One of these stands on each side of the camera in a racing quadcopter's nose, 4,000 a year, and lets the pilot set the tilt from 0 to 45 degrees. It stands between a floor and a top plate held 28 mm apart, each with two slots 5.1 x 2.1 mm, centred 23.5 mm apart, and should need no screws of its own; a post limits it to 5.8 mm ahead of the front slot's centre, another to 13 mm behind the rear one's. The camera is 20 mm high and 14 mm deep, with either one M2 screw a side at its middle or two, 6.3 mm apart one above the other, at mid-depth and centred on its height, and must clear the floor at every angle.

To hold without screws, the plate is made 28.04 mm high, so the top plate pinches it by 0.04 mm. Two tabs above and two below, 5 mm long and 1.8 mm high, locate it in the slots. They also keep it in place where the pinch is lost, since routing and the posts' lengths can each stray by more than 0.04 mm; such a plate has a little play in height. Small reliefs at the tab roots let the shoulders sit flat. It is routed from 2 mm phenolic laminate, which leaves 0.1 mm of play in the slots, and both sides use the same piece. Sheet sold as 2 mm can be 0.15 mm thicker, and its tabs would not enter, so measure each sheet and rout only those of 2.05 mm or less.

The pivot hole is 11 mm above the floor and takes the lower of two camera screws. The upper one runs in a 2.2 mm slot of 6.3 mm radius, from straight above the pivot to 45 degrees back. The camera's lower rear corner swings 9.8 mm from the pivot, so it clears the floor by 1.2 mm.

A camera with one screw goes in the slot's rear end, 15.5 mm up, where its half-diagonal of 12.2 mm clears both floor and top.

The edges are arched between the tabs, and the rear edge has a notch.

CAD program (build123d, mm):

```python
"""Camera plate, seen from its side: y is the height over the floor, and x runs rearward, from an origin 44.7 mm behind the rear slot's centre."""

from build123d import *

ARM_T = 5.5
DECK_T = 2.5  # the plate over the arms, on which the rear standoffs stand
CAMERA_T = 2.0
M2_CLEAR = 2.2
REAR_STANDOFF_L = 20.0
FRONT_STANDOFF_L = REAR_STANDOFF_L + DECK_T + ARM_T
TAB_L = 5.0
TAB_H = 1.8
TAB_R = 0.4
TAB_YS = (-68.2, -44.7)  # in the top plate and in the floor
RELIEF_D = 1.0  # clears the routed corner at a tab's root, so that the shoulder sits flat
CAMERA_PINCH = 0.04  # taller than the standoffs, so that the top plate clamps it
CAMERA_H = FRONT_STANDOFF_L + CAMERA_PINCH
CAMERA_FRONT, CAMERA_REAR, CAMERA_R = -73.3, -38.5, 0.4
ARCH_H, ARCH_RUN, ARCH_R = 3.0, 3.5, 2.0
CAMERA_NOTCH = [(CAMERA_REAR, 7.0, 0.8), (-40.7, 6.5, 1.2), (-41.3, 4.2, 1.2), (-46.6, 2.0, 2)]  # heights from the middle
PIVOT = (-66.2, 11.0)
TILT_R, TILT_RANGE = 6.3, 45.0
WINDOW_R = 1.1


def relief_centres(corners):
    """Where the relief of each square corner lies: in the corner, and a little past its point."""
    centres = []
    for before, (x, y, radius), after in zip(corners[-1:] + corners, corners, corners[1:] + corners[:1]):
        if not radius:
            point = Vector(x, y)
            way = ((Vector(before[:2]) - point).normalized() + (Vector(after[:2]) - point).normalized()).normalized()
            centre = point + way * 0.45 * RELIEF_D
            centres.append((centre.X, centre.Y))
    return centres


def shape(corners):
    """The face inside a list of corners: each is rounded by its radius, and square where that is 0."""
    with BuildSketch() as sketch:
        Polygon(*[c[:2] for c in corners], align=None)
        for x, y, radius in corners:
            if radius:
                fillet(sketch.vertices().sort_by_distance((x, y, 0))[0], radius)
    face = sketch.sketch.face()
    return face if face.normal_at().Z > 0 else -face


def camera_outline():
    (front_a, front_b), (rear_a, rear_b) = [(y - TAB_L / 2, y + TAB_L / 2) for y in TAB_YS]
    foot = [(CAMERA_FRONT, 0, CAMERA_R), (front_a, 0, 0), (front_a, -TAB_H, TAB_R), (front_b, -TAB_H, TAB_R), (front_b, ARCH_H / 4, WINDOW_R),
            (front_b + ARCH_RUN, ARCH_H, ARCH_R), (rear_a - ARCH_RUN, ARCH_H, ARCH_R),
            (rear_a, ARCH_H / 4, WINDOW_R), (rear_a, -TAB_H, TAB_R), (rear_b, -TAB_H, TAB_R), (rear_b, 0, 0), (CAMERA_REAR, 0, CAMERA_R),
            *((x, CAMERA_H / 2 - h, r) for x, h, r in CAMERA_NOTCH)]
    return [*foot, *((x, CAMERA_H - y, r) for x, y, r in reversed(foot))]


with BuildPart() as plate:
    with BuildSketch():
        add(shape(camera_outline()))
        with Locations(*relief_centres(camera_outline())):
            Circle(RELIEF_D / 2, mode=Mode.SUBTRACT)
        with BuildLine(mode=Mode.PRIVATE) as tilt:
            CenterArc(PIVOT, TILT_R, 90, -TILT_RANGE)
        SlotArc(tilt.edge(), M2_CLEAR, mode=Mode.SUBTRACT)
    extrude(amount=CAMERA_T)
    with Locations(PIVOT):
        Hole(M2_CLEAR / 2)

result = plate.part
```
